- A glossy eye for a plush dog's face, which a child must not be able to pull off. 200,000 a year.
- Datum: the surface of the plush where the eye sits.
- Plush: 2 mm thick, squeezed to 1.4 mm when fitted, with a 9 mm hole.
- Behind the plush: a loose plastic ring, 9.1 mm bore, 15 mm across and 3 mm thick, which spreads the pull.
- Behind that: a pocket in the hard head, 21 mm across, its floor about 12 mm behind the datum. Both are taken straight back into the head; the eye itself is turned 33° outward and 6° up.
- Pull: 90 N straight out.
- The face is finished before it goes on the head, so its back is open to tools.
- A dab of glue to the plush keeps the eye from turning.
- It should read as an eye, with an iris, from across a room.

The pull decides how it is held. A snap-on washer depends on its grip, so I form the eye's own post over the ring with heat, and it can't be undone. ABS moulds glossy and swages well.

The post is 9 mm across and hollow, with a wall of about 1.3 mm. That avoids a sink mark on the shiny face and leaves a thin tube that a hot tool can roll outward. It becomes a bead 11.4 mm across and 1.2 mm thick. A 90 N pull shears it over π x 9 x 1.2 = 34 mm², under 3 MPa, and stretches the post to about 3 MPa. The bead ends 5.6 mm behind the plush's face. As the eye is turned, the bead's edge reaches 7.8 mm straight back, which still leaves over 4 mm to the pocket's floor.

The face is an oval dome, 27 x 34 mm, much larger than its hole, so the edge covers the cut plush. A round iris, 20 mm across, stands 0.9 mm proud of it at the middle, but only 0.2 mm at the edge. It catches the light separately, but the eye is moulded in one dark colour, and so small a step won't show from across a room. So the iris is pad-printed in opaque amber before the eye is fitted: a ring 19 mm across, just inside the step, round a 9 mm pupil that is left dark. The ring is 5 mm wide, which at 4 m spans about 4 minutes of arc, and normal sight resolves 1. The ink is a two-part one that bonds to ABS and meets EN 71-3, as a child may lick it. While the post is formed, the eye lies face down in a nest that bears only on the dark border, so the print isn't marked. The mould parts at the rim, where the line is hidden in the pile.

CAD program (CadQuery, mm):

```python
"""Eye."""

import math
import cadquery as cq

EYE = (27, 34)
STUD_D, STUD_BORE = 9, 6.5  # the post where it meets the face, and its bore at the open end
RETAINER_H, BEAD_D, BEAD_H = 3, 11.4, 1.2  # each post is swaged to a bead behind its retainer, which shears at over 700 N
EYE_GRIP = 1.4
DRAFT = 0.6


def dome(size, height, crown):
    """An oval with a crowned top."""
    ball = cq.Workplane(cq.Plane((0, 0, height - crown), (0, 0, -1), (1, 0, 0))).sphere(crown)
    return cq.Workplane("XY").ellipse(size[0] / 2, size[1] / 2).extrude(height + 1).intersect(ball)


def button(size, height, crown, grip, staked):
    """A glossy dome on a hollow post, whose end is heat-swaged over the retainer; as moulded, the post is longer by that much plastic."""
    neck, bore = grip + RETAINER_H, STUD_BORE - 0.1
    length = neck + BEAD_H * (1 if staked else (BEAD_D ** 2 - STUD_BORE ** 2) / (STUD_D ** 2 - STUD_BORE ** 2))
    taper = length * math.tan(math.radians(DRAFT))
    post = cq.Solid.makeCone(STUD_D / 2, STUD_D / 2 - taper, length, cq.Vector(0, 0, 0), cq.Vector(0, 0, -1))
    core = cq.Solid.makeCone(bore / 2 + taper, bore / 2, length, cq.Vector(0, 0, -length), cq.Vector(0, 0, 1))
    stud = dome(size, height, crown).union(cq.Workplane(obj=post))
    if staked:
        stud = stud.union(cq.Workplane("XY", origin=(0, 0, -length)).circle(BEAD_D / 2).extrude(length - neck))
    return stud.cut(cq.Workplane(obj=core))


staked = True

# The raised disc is the iris: pad-printed amber, 19 across, round a dark pupil of 9
ball = button(EYE, 3.4, 56, EYE_GRIP, staked).union(dome((20, 20), 4.3, 32))

result = ball
```
